Several things on a plant-clipping machine bolt to the flat sides of steel tubes whose walls are only 3 or 4 mm thick: a rocker's pivot, both eyes of a hydraulic cylinder, four gas spring eyes and a hose clamp. Each uses one M10 bolt that reaches 10.5 to 15 mm past its own seat. Design one mounting that serves all eight places, so 80 a year. The narrowest tube is 40 mm wide. The cylinder pulls with up to 670 N and each gas spring pushes with 530 N, across the bolt. The cylinder's eye is 12 mm thick and its barrel 35 mm in diameter, and a carriage slides past the barrel with the same face that carries one of the eyes.

A 3 mm wall holds only two turns of an M10 thread, so each bolt gets a solid steel block, welded to the tube and tapped right through.

The cylinder settles the thickness. With 18 mm of pad and half of the 12 mm eye, the barrel's axis is 24 mm off the carriage, and its 17.5 mm radius leaves 6.5 mm clear. On a 10 mm pad the barrel would rub. The same 18 mm takes the longest bolt end, 15 mm, before it meets the tube.

The block is 40 × 30 mm. Its 30 mm side goes across a 40 mm tube, with 5 mm at each edge for the weld. S235 flat bar is sawn to size and tapped in a jig, so one cheap piece covers every place.

CAD program (build123d, mm):

```python
"""Pivot pad."""

import math
from collections import namedtuple
from build123d import *

DOWN = (0, 0, -1)
PITCH = {4: 0.7, 5: 0.8, 6: 1, 8: 1.25, 10: 1.5, 12: 1.75}
PAD, PAD_T = (40, 30), 18


def tan(angle):
    return math.tan(math.radians(angle))


def facing(at, z, x=None):
    """The place at a point whose z axis points the given way."""
    return Location(Plane(origin=at, z_dir=z, x_dir=x))


def rod(d, z0, z1, at=(0, 0), mode=Mode.ADD):
    with Locations((*at, (z0 + z1) / 2)):
        Cylinder(d / 2, abs(z1 - z0), mode=mode)


Bore = namedtuple("Bore", "at along d depth pitch blind reamed sunk", defaults=(0, False, False, 0))
RUN_OUT = 3  # pitches that a blind hole is drilled past its thread


def tapped(at, along, d, depth, blind=False, pitch=None):
    return Bore(at, along, d, depth, pitch or PITCH[d], blind)


def drill(bores):
    for bore in bores:
        core = (bore.d - bore.pitch) / 2
        floor = bore.depth + RUN_OUT * bore.pitch
        with Locations(facing(bore.at, bore.along)):
            rod(bore.d, -1, bore.depth, mode=Mode.SUBTRACT)
            if bore.sunk:
                Cone(bore.sunk / 2, 0, bore.sunk / 2, align=(Align.CENTER, Align.CENTER, Align.MIN), mode=Mode.SUBTRACT)
            if bore.blind:
                rod(2 * core, 0, floor, mode=Mode.SUBTRACT)
                with Locations((0, 0, floor)):
                    Cone(core, 0, core / tan(59), align=(Align.CENTER, Align.CENTER, Align.MIN), mode=Mode.SUBTRACT)


PAD_HOLES = [tapped((0, 0, PAD_T), DOWN, 10, PAD_T)]

with BuildPart() as pad:
    Box(*PAD, PAD_T, align=(Align.CENTER, Align.CENTER, Align.MIN))
    drill(PAD_HOLES)

result = pad.part
```
